Design the backbone of a loader's travel axis, 1,210 long, 60 a year. Heights count from the flat steel bed under it, x from its centreline.

- Two size 15 rails, 1,200 long, at x ±38, undersides at 65; M4 screws every 60 enter 9 mm.
- Between them a motor housing 56 wide, its underside at 32 and its lower edges bevelled by 3 at 45°, travels lengthwise.
- End plates: M5 at x ±41, heights 20 and 60; 4 mm dowels at x ±26, height 26.
- The rear side, at x 47, lies against two locating pins 6 high.
- Seven clamps a side press down at height 8, their toes reaching in to x ±43.
- An 8 x 3 magnet sits in the front side, 535 from the near end, height 59.5.

The front rail carries 940 N down, the rear one 570 N up. The shop is dry.

The piece is long, constant in section and best hollow, so I extrude it in 6063-T6. Solid bar of 94 x 67 would weigh 20.6 kg; this section has 2,220 mm² and weighs 2,220 x 1,210 x 2.7e-6 = 7.3 kg. Of the 13.3 kg saved, the open channel accounts for most and four closed hollows for 5.6, and no cutter could make those hollows.

The channel is 60 wide with its floor at 29, which leaves the motor housing 2 mm a side and 3 below. The channel's lower corners are bevelled by 6, and the housing's own bevels clear them by 1.4. A groove in each flank, from 8 to 15 high and 5 deep, takes the clamps' toes.

An extruded face isn't true enough for rails, so both seats are routed at 65 in one set-up with the rail holes. A lip 2 high outside each seat lines up its rail. The M4 holes are blind: their drill stops at 53, above the hollow's roof at 50. The ends are drilled in a jig.

The model, in build123d:

```python
"""Travel profile."""

import math
from dataclasses import dataclass
from build123d import *

UP = Vector(0, 0, 1)
REAR, FRONT = Vector(1, 0, 0), Vector(-1, 0, 0)
FAR, NEAR = Vector(0, 1, 0), Vector(0, -1, 0)
HERE, CUT = Location(), Mode.SUBTRACT
BED_HEIGHT = 860
BEAM_L = 1250
PLATE_T = 20
PROFILE_L, PROFILE_W, PROFILE_H = BEAM_L - 2 * PLATE_T, 94, 67
CHANNEL_W, CHANNEL_FLOOR, TOE_GROOVE = 60, 29, (8, 15)
SCREW_Z, RAIL_SEAT, RAIL_X, TRAVEL_RAIL_L = 60, 65, 38, 1200
RAIL_W = 15
RAIL_PITCH = 60
TRAVEL_RANGE = (-30, 770)
HOME_Y = 585
MAGNET_D = 8
MAGNET_T = 3
DOWEL_TIGHT, DOWEL_FREE = -0.015, 0.02  # reamers for the two ends of a dowel
LEAD_IN, DOWEL_LEAD_IN = 0.5, 0.3
THREAD = {2.5: (0.45, 2.9, 4.5, 5.5, 2), 3: (0.5, 3.4, 5.5, 6.5, 2.5), 4: (0.7, 4.5, 7, 8, 3),
          5: (0.8, 5.5, 8.5, 10, 4), 6: (1, 6.6, 10, 11, 5), 8: (1.25, 9, 13, 15, 6)}


def spots(facing, points):
    """Places at the points, with z along facing."""
    return [Plane(origin=point, z_dir=facing).location for point in points]


def both(size):
    return (-size, size)


def within(outer, inner):
    return [a * b for a in outer for b in inner]


TURNED, OVER = Rot(0, 0, 180), Rot(180, 0, 0)
BED = Pos(0, 0, BED_HEIGHT)
PROFILE = BED * Pos(0, PLATE_T, 0)
ENDS = [BED * Pos(0, PLATE_T, SCREW_Z), BED * Pos(0, BEAM_L - PLATE_T, SCREW_Z) * TURNED]
TRAVEL_RAILS = [BED * Pos(x, BEAM_L / 2, RAIL_SEAT) for x in both(RAIL_X)]
HOME_MAGNET = BED * spots(FRONT, [(-PROFILE_W / 2, HOME_Y + TRAVEL_RANGE[0], 59.5)])[0]


@dataclass
class Screws:
    """Like screws. Their spots lie on the tapped face, z toward the heads; grip is from there to the screw's origin."""
    name: str
    m: float
    length: float
    grip: float
    spots: list
    kind: str = "ISO4762"


DOWEL = "ISO2338"


def rail_spots(length):
    count = math.ceil(length / RAIL_PITCH)
    return spots(UP, [(0, (k - (count - 1) / 2) * RAIL_PITCH, 0) for k in range(count)])


def grid(facing, xs, ys, zs):
    return spots(facing, [(x, y, z) for x in xs for y in ys for z in zs])


END_SCREWS = Screws("End plate screw", 5, 25, 15, grid(NEAR, both(41), [0], (0, -40)))
END_DOWELS = Screws("End plate dowel", 4, 20, 12, grid(NEAR, both(26), [0], [-34]), DOWEL)  # reamed at assembly, once the axis's ball screw is lined up
TRAVEL_RAIL_SCREWS = Screws("Travel rail screw", 4, 16, 7.2, rail_spots(TRAVEL_RAIL_L))


def boss(places, d, start, end, mode=Mode.ADD):
    with Locations(*within(places, [Pos(0, 0, (start + end) / 2)])):
        Cylinder(d / 2, abs(end - start), mode=mode)


def hole(places, d, start, end):
    boss(places, d, start, end, CUT)


def lead_in(places, d, size=LEAD_IN):
    """A chamfer on the mouth of a bore below each place."""
    with Locations(*within(places, [Pos(0, 0, -size / 2)])):
        Cone(d / 2, d / 2 + size, size, mode=CUT)


def outline(plane, corners):
    """A sketch through corners (u, v) or (u, v, radius)."""
    with BuildSketch(plane) as sketch:
        Polygon(*[corner[:2] for corner in corners], align=None)
        for u, v, radius in (corner for corner in corners if len(corner) == 3 and corner[2]):
            fillet(sketch.vertices().sort_by_distance((u, v, 0))[0], radius)
    return sketch.sketch


def prism(axis, corners, start, end, mode=Mode.ADD):
    """An outline extruded along "x" (corners in y, z), "y" (x, z) or "z" (x, y)."""
    plane, way = {"x": (Plane.YZ, REAR), "y": (Plane.XZ, FAR), "z": (Plane.XY, UP)}[axis]
    extrude(outline(Plane(way * start, plane.x_dir, plane.z_dir), corners), end - start, dir=way, mode=mode)


def oblong(u, v, radius=0):
    return [(u[0], v[0], radius), (u[1], v[0], radius), (u[1], v[1], radius), (u[0], v[1], radius)]


def mirrored(half):
    """The whole of an outline that is symmetric about u = 0."""
    return half + [(-corner[0], *corner[1:]) for corner in reversed(half)]


def seen(screws, units, piece):
    """The spots of screws that are laid out in the units, as a piece at its own place has them."""
    return within([piece.inverse()], within(units, screws.spots))


def tap(screws, units=(HERE,), piece=HERE, through=None):
    """Tapped holes, blind with their core drill, or through a wall so thick."""
    places, pitch = seen(screws, units, piece), THREAD[screws.m][0]
    depth = through or math.ceil(screws.length - screws.grip + 1.5 * pitch)
    hole(places, screws.m, -depth, 0)
    if not through:
        hole(places, screws.m - pitch, -depth - math.ceil(2 * pitch), -depth)


def ream(dowels, side, units=(HERE,), piece=HERE, through=None):
    """Reamed holes for dowels, with a lead-in: free above (1) the joint face, tight below (-1) it."""
    places, d = within(seen(dowels, units, piece), [OVER if side > 0 else HERE]), dowels.m + (DOWEL_FREE if side > 0 else DOWEL_TIGHT)
    depth = through or (dowels.grip if side > 0 else dowels.length - dowels.grip) + 1
    hole(places, d, -depth, 0)
    lead_in(places, d, DOWEL_LEAD_IN)
    if not through:
        hole(places, dowels.m - 0.2, -depth - 0.5, -depth)


def profile_section(seat_stock=0):
    """Outline and voids of the travel profile; the die leaves stock on the rail seats."""
    side, shoulder, wall, top = PROFILE_W / 2, RAIL_X + RAIL_W / 2, CHANNEL_W / 2, RAIL_SEAT + seat_stock
    ribs = [corner for z in (20, 52) for corner in ((side, z - 0.6), (side - 0.6, z), (side, z + 0.6))]
    groove = [(side, TOE_GROOVE[0]), (side - 5, TOE_GROOVE[0]), (side - 5, TOE_GROOVE[1]), (side, TOE_GROOVE[1])]
    half = [(side, 0), *groove, *ribs, (side, PROFILE_H), (shoulder, PROFILE_H), (shoulder, top), (wall, top),
            (wall, CHANNEL_FLOOR + 6), (wall - 6, CHANNEL_FLOOR)]
    voids = [[(2, 4, 2), (37, 4, 2), (35, 21, 2), (21, 21, 2), (19, 25, 2), (2, 25, 2)], oblong((34, 43), (27, 50), 2)]
    return mirrored(half), voids + [[(-u, v, radius) for u, v, radius in void] for void in voids]


outside, voids = profile_section()
with BuildPart() as profile:
    prism("y", outside, 0, PROFILE_L)
    for void in voids:
        prism("y", void, 0, PROFILE_L, CUT)
    tap(TRAVEL_RAIL_SCREWS, TRAVEL_RAILS, PROFILE)
    tap(END_SCREWS, ENDS, PROFILE)
    ream(END_DOWELS, -1, ENDS, PROFILE)
    hole([PROFILE.inverse() * HOME_MAGNET], MAGNET_D + 0.1, -MAGNET_T, 0)

result = profile.part
```
